A toy crawler's driven axle hangs on one arm, which lets it rise, fall and twist. Datum: middle of the hinge axis; x towards the axle, y along the hinge, z up, mm.

Requirements:
- Hinge: frame faces at y ±23.8, each with a 2.8 pin and 3.4 between face and head. Swing 3.5 degrees down, 11 up.
- Axle stub: along x at z -12, from its root at x 28.3 to its end at x 16.1; 8.5 thick at the root, tapering 0.6 degrees a side. A 10 mm washer closes its end. Twist 10 degrees each way.
- Load: 30 N along x on a wheel 51 off the middle.
- The tyres' inner faces are at y ±40.5.
- Dust and grit, no upkeep; 100,000 a year.

A knock on one wheel loads the two hinges unequally. With links 51 mm apart, one takes 15 + 1,530 / 51 = 45 N and the other 15 N the opposite way. That is why the links stand as wide as the frame's faces allow.

Moulded PA6 suits the job: it is tough, and it runs dry on steel pins and on a plastic stub. Each link is 3 mm thick with 0.2 mm of play on either side. Three 2.4 mm holes lighten it; at the last of them about 3.1 x 3 mm remains, and 45 N pulls with 5 MPa. That hole lies 3.5 mm below the hinge, so the same force also bends the link there, with up to 45 x 3.5 / 13.9 = 11 MPa.

The stub lies well below the links, so the cross member dips in a V to meet it. It is 2.2 mm thick outside and 3.2 near the hub, with three ribs on top. The knock strains it most beside the hub: 45 N on a lever of 23 mm bends its 7.6 mm width, ribs included, with 1,035 / 34 = 30 MPa. Moist PA6 yields at some 45 MPa, so it holds. The hub is 12 mm long and 11.5 across. Its bore tapers like the stub, from 8.7 mm, so the play stays even. The washer bears on the stub's end and leaves the hub free to turn.

CAD program (build123d, mm):

```python
"""Rear swing arm."""

import math
from functools import cache
from build123d import *

WHEELBASE = 138
TYRE_D = 60
AXLE_X, AXLE_Z = WHEELBASE / 2, TYRE_D / 2
SKIN = 1.2
DRAFT, FINE_DRAFT = 1, 0.6  # outer walls; ribs, bores and pockets
PLAY = 0.2  # between two mouldings that run in each other
PIVOT_X, PIVOT_Z, PIVOT_D = 26, 43, 2.8
LINK_Y, LINK_L = {-1: 17.6, 1: 24}, {-1: 19.6, 1: 27.3}  # front and rear; the front links stand closer, clear of the steered tyres
LINK_T, LINK_SLOPE, LINK_R = 3, 15, (3, 2.5)
LINK_HOLES, LINK_DIMPLES, LINK_HOLE_D = (4.8, 9.2, 13.6), {-1: (), 1: (17.4, 20.8)}, 2.4
TWIST_X = {-1: 21.6, 1: 14.7}
TWIST_Z = 1
TWIST_D = 8.5
TWIST_L = 12.2
ARM_PLATE_X = {-1: (14.6, 20.8), 1: (16.5, 24.1)}  # the cross member, from the pivot


def sin(degrees):
    return math.sin(math.radians(degrees))


def cos(degrees):
    return math.cos(math.radians(degrees))


def tan(degrees):
    return math.tan(math.radians(degrees))


def polar(r, degrees):
    return r * cos(degrees), r * sin(degrees)


def bearing(a, b):
    return math.degrees(math.atan2(b[1] - a[1], b[0] - a[0]))


ARM_HUB_X, ARM_HUB_Z = {end: AXLE_X - x - PIVOT_X for end, x in TWIST_X.items()}, AXLE_Z + TWIST_Z - PIVOT_Z
X = Vector(1, 0, 0)
Y = Vector(0, 1, 0)
CUT = Mode.SUBTRACT


def side(y):
    """A plane for (x, z); it faces -y."""
    return Plane.XZ.offset(-y)


def across(x):
    """A plane for (y, z); it faces +x."""
    return Plane.YZ.offset(x)


def inset(points, by):
    """The polygon with each edge moved in."""
    turn = math.copysign(1, sum(a[0] * b[1] - b[0] * a[1] for a, b in zip(points, points[1:] + points[:1])))
    moved = []
    for before, point, after in zip(points[-1:] + points, points, points[1:] + points[:1]):
        m, n = (Vector(*polar(turn, bearing(a, b) + 90)) for a, b in ((before, point), (point, after)))
        moved.append(tuple(Vector(*point) + (m + n) * (by / (1 + m.dot(n))))[:2])
    return moved


def outline(points, plane=Plane.XY, radius=0):
    with BuildSketch(plane) as sketch:
        Polygon(*points, align=None)
        if radius:
            fillet(sketch.vertices(), radius)
    return sketch.sketch


def prism(points, plane, depth, draft=0, radius=0, mode=Mode.ADD):
    """Extrudes a polygon; with draft it narrows as it leaves its plane, either way."""
    if not draft:
        return extrude(outline(points, plane, radius), depth, dir=plane.z_dir, mode=mode)
    return loft([outline(points, plane, radius), outline(inset(points, abs(depth) * tan(draft)), plane.offset(depth), radius)], ruled=True, mode=mode)


def post(at, way, d, length, draft=0, mode=Mode.ADD):
    """A round boss, peg or hole from a point; with draft it narrows along its way."""
    plane = Plane(at, z_dir=way)
    solid = Solid.make_cone(d / 2, d / 2 - length * tan(draft), length, plane) if draft else Solid.make_cylinder(d / 2, length, plane)
    add(solid, mode=mode)


def hole(at, way, d, length, draft=0):
    post(at, way, d, length, draft, CUT)


def link_z(x):
    return -x * tan(LINK_SLOPE)


ARM_PLATE_Z = {end: link_z(sum(span) / 2) for end, span in ARM_PLATE_X.items()}


def swing_arm(which):
    """The pivot is the y axis, and the axle lies toward +x."""
    link_y, link_l, hub_x, plate_z = LINK_Y[which], LINK_L[which], ARM_HUB_X[which], ARM_PLATE_Z[which]
    end, (x0, x1) = polar(link_l, -LINK_SLOPE), ARM_PLATE_X[which]
    ridge = [(-link_y - 1, plate_z), (-link_y + 3, plate_z), (-5, ARM_HUB_Z), (5, ARM_HUB_Z), (link_y - 3, plate_z), (link_y + 1, plate_z)]
    with BuildPart() as arm:
        for y in (-link_y, link_y + LINK_T):
            with BuildSketch(side(y)):
                Circle(LINK_R[0])
                with Locations(end):
                    Circle(LINK_R[1])
                Polygon(*[Vector(*p) + Vector(*polar(r, a - LINK_SLOPE)) for p, r, a in (((0, 0), LINK_R[0], -89), (end, LINK_R[1], -89), (end, LINK_R[1], 89), ((0, 0), LINK_R[0], 89))], align=None)
                Circle((PIVOT_D + PLAY) / 2, mode=CUT)
                with Locations(*[polar(r, -LINK_SLOPE) for r in LINK_HOLES]):
                    Circle(LINK_HOLE_D / 2, mode=CUT)
            extrude(amount=LINK_T)
        room = [(link_y + 4 * tan(DRAFT), -4), (link_y, 0), (link_y + 4 * tan(DRAFT), 4)]
        prism(room + [(-y, -z) for y, z in room], Plane((0, 0, 0), Y, (end[0], 0, end[1])).offset(-5), link_l + 10, mode=CUT)  # drafts the links
        half = lambda y: 1.6 if abs(y) < TWIST_D else 1.1  # the cross member thickens toward the hub
        prism([(y, z - half(y)) for y, z in ridge] + [(y, z + half(y)) for y, z in ridge[::-1]], across(x0), x1 - x0)
        for x in (x0, (x0 + x1 - SKIN) / 2, x1 - SKIN):  # ribs
            prism(ridge + [(y, z + (1.5 if abs(y) > link_y else 2.6)) for y, z in ridge[::-1]], across(x), SKIN)
        for r in LINK_DIMPLES[which]:
            for s in (-1, 1):
                hole((r * cos(LINK_SLOPE), s * (link_y + LINK_T), -r * sin(LINK_SLOPE)), -s * Y, LINK_HOLE_D, 1.5)
        post((hub_x - 0.1, 0, ARM_HUB_Z), -X, TWIST_D + 3, TWIST_L - PLAY)
        hole((hub_x - 0.1, 0, ARM_HUB_Z), -X, TWIST_D + PLAY, TWIST_L, FINE_DRAFT)
    return arm.part


@cache
def make_rear_arm():
    return swing_arm(1)


result = make_rear_arm()
```
